Design one compound gear that serves as the first reduction in all four small gearboxes of a robot vacuum. Heights are from the outside of the gearbox floor.

- It turns on a fixed 2 mm steel pin, between a floor boss at height 2 and a lid boss at 12.
- It is driven by an acetal pinion: 12 teeth, module 0.5, shift +0.3, 14.5 mm away, at heights 2.4 to 6.4.
- In three gearboxes it drives an acetal gear with 50 teeth, module 0.6, shift -0.3, 18.6 away, at heights 8 to 11.5. That gear's own pinion, 11.6 across, hangs below it down to 2.15.
- In the fourth it drives an acetal gear with 36 teeth of the same module and shift, 14.4 away, at 7.8 to 11.5, with a 4.4 mm hub below.
- Worst duty: 2,480 rpm, with peaks of 0.086 N m.
- Greased for life; 240,000 a year.

The centre distances fix the teeth: 46 in module 0.5 for the wheel and 12 in module 0.6 for the pinion. With either neighbour the pinion comes out the same, so one mould serves all four gearboxes.

Both mating gears are acetal, so I mould this one in nylon, because unlike plastics wear each other less. At the peak, the pinion's teeth carry 0.086 / 0.0036 = 24 N over 3.7 mm of width. The pinion is shifted +0.3, which thickens the roots of its few teeth.

The wheel is 3 mm wide and 23.7 across. It clears the hub in the fourth gearbox by about 0.4 mm, which is the tightest place. The bore is 2.2, which leaves 0.2 of play on the pin for grease and moulding tolerance. Moisture doesn't close it: the nylon gear grows as a whole, and its bore widens slightly too. A 5 mm collar takes the thrust at the floor.

A ring-shaped recess 1.2 mm deep in the wheel's face evens out the wall. The mould's gate sits in it, where its scar rubs on nothing.

The part in CadQuery (millimetres):

```python
"""First gear."""

import math
import cadquery as cq

STAGE_1 = (0.5, 12, 46)
STAGE_2 = (0.6, 12, 50)
SHIFT, BACKLASH = 0.3, 0.16  # in modules
PIN_BORE = 2.2


def polar(r, degrees):
    return r * math.cos(math.radians(degrees)), r * math.sin(math.radians(degrees))


def teeth(module, count, shift, start, end):
    """An involute spur gear of 20 degrees with a tooth on +x."""
    pressure, pitch = math.radians(20), module * count / 2
    base, tip, root = pitch * math.cos(pressure), pitch + module * (0.95 + shift), pitch - module * (1.25 - shift)
    thick = math.pi / 2 + 2 * shift * math.tan(pressure) - BACKLASH / 2

    def half(r):
        roll = math.acos(min(base / r, 1))
        return math.degrees(thick / count + math.tan(pressure) - pressure - math.tan(roll) + roll)

    low = max(base, root)
    flank = [low, low + 0.45 * (tip - low), tip]
    outline = cq.Workplane("XY", origin=(0, 0, start)).moveTo(*polar(low, -half(low)))
    for k in range(count):
        at, onward = 360 * k / count, 360 * (k + 1) / count
        rise, fall = [polar(r, at - half(r)) for r in flank], [polar(r, at + half(r)) for r in flank[::-1]]
        outline = (
            outline.threePointArc(rise[1], rise[2])
            .lineTo(*fall[0])
            .threePointArc(fall[1], fall[2])
            .lineTo(*polar(root, at + half(low) * 1.08))
            .lineTo(*polar(root, onward - half(low) * 1.08))
        )
        if k < count - 1:
            outline = outline.lineTo(*polar(low, onward - half(low)))
    return outline.close().extrude(end - start)


def make_first_gear():
    gear = teeth(STAGE_1[0], STAGE_1[2], -SHIFT, 2.7, 5.7)
    pinion = teeth(STAGE_2[0], STAGE_2[1], SHIFT, 5.7, 11.8)
    boss = cq.Workplane("XY", origin=(0, 0, 2.15)).circle(5 / 2).extrude(2.7 - 2.15)
    recess = cq.Workplane("XY", origin=(0, 0, 2.7)).circle(18 / 2).circle(7.5 / 2).extrude(3.9 - 2.7)
    bore = cq.Workplane("XY", origin=(0, 0, 2)).circle(PIN_BORE / 2).extrude(12 - 2)
    return gear.union(pinion).union(boss).cut(recess).cut(bore)


result = make_first_gear()
```
